A gear pump hangs in a tank of glue at 200 °C, and its gearmotor stands above it; this part carries the torque between them. The two facing surfaces are 96 mm apart. From the pump's face a 15 mm shaft stands up 20 mm, and from the gearmotor's face another 15 mm shaft hangs down 32 mm. Each has a key 5 mm wide, 14 mm long and 2 mm proud, starting 2 mm from its face. The axes can be 0.15 mm out of line. The drive turns at up to 60 rpm and is limited to 5 N m. The lower three quarters run inside a tube of 32 mm bore, and the motor is lifted off upward for service. Yearly need: 120.

Two shafts that don't quite line up, in a hot tube with no room for a flexible coupling, suggest a loose sleeve. It is turned from 304 stainless bar, 27 mm across and 94 mm long, which leaves 1 mm to each face and 2.5 mm to the tube.

The end bores are 15.2 mm, and the keyways 5.2 mm wide for the 5 mm keys. That play takes up the offset without loading the bearings. The lower bore is 19 mm deep, so the sleeve stands on the end of the pump's shaft. The upper one is 33 mm deep and leaves 2 mm above the floor, so the motor's shaft never presses down on the pump.

At 5 N m each key carries 5 / 0.0085 = 590 N on about 27 mm², or 22 MPa. The keyways are slotted, and a 5.5 mm cross hole at the end of each lets the chips out. Nothing is screwed, so the motor simply lifts off.

The part in FreeCAD (millimetres):

```python
"""Pump shaft. A floating sleeve: it stands on the pump's shaft, is keyed to both shafts, and its play takes up their offset. Each keyway runs out into a cross hole.
z points up along the axis: the pump's face is at z = 70, the gearmotor's at z = 166."""

import FreeCAD as App
import Part
from FreeCAD import Vector

TANK = (250, 290, 128)
TANK_Z = 15
PUMP_Z = (34, 70)
PUMP_PLATE = (270, 135, 8)
SPACER_H = 15
PUMP_SHAFT_D = 15
PUMP_STUB, MOTOR_STUB, SHAFT_KEY, SHAFT_FLOAT = 20, 32, (5, 2, 14), 0.2  # the lengths of the pump's and the gearmotor's shafts; their keys' width, height and length; the play of the sleeve between them
TANK_TOP = TANK_Z + TANK[2]
NX = Vector(-1, 0, 0)
UP = Vector(0, 0, 1)
DOWN = Vector(0, 0, -1)


def turned(profile):
    """Revolves (radius, z) points about z."""
    points = [Vector(r, 0, z) for r, z in profile]
    face = Part.Face(Part.makePolygon(points + points[:1]))
    return face.revolve(Vector(0, 0, 0), UP, 360)


MANIFOLD_Z = TANK_TOP + PUMP_PLATE[2]
MOTOR_Z = MANIFOLD_Z + SPACER_H
PUMP_SHAFT_ZS, KEYWAY = (PUMP_Z[1] + 1, MOTOR_Z - 1), (SHAFT_KEY[0] + SHAFT_FLOAT, PUMP_SHAFT_D / 2 + SHAFT_KEY[1] + 0.4, SHAFT_KEY[2] + 1.5)  # width, reach from the axis, length

(z0, z1), (width, reach, length) = PUMP_SHAFT_ZS, KEYWAY
spindle = turned([(5.5, z0), (13, z0), (13.5, z0 + 0.5), (13.5, z1 - 0.5), (13, z1), (5.5, z1)])
for z, way, deep in ((z0, UP, PUMP_STUB - 1), (z1, DOWN, MOTOR_STUB + 1)):
    key_end = z + way.z * length
    spindle = spindle.cut(Part.makeCylinder((PUMP_SHAFT_D + SHAFT_FLOAT) / 2, deep, Vector(0, 0, z), way))
    spindle = spindle.cut(Part.makeBox(reach, width, length, Vector(0, -width / 2, min(z, key_end))))
    spindle = spindle.cut(Part.makeCylinder(5.5 / 2, 10, Vector(14.5, 0, key_end), NX))

result = spindle.removeSplitter()
Part.show(result)
```
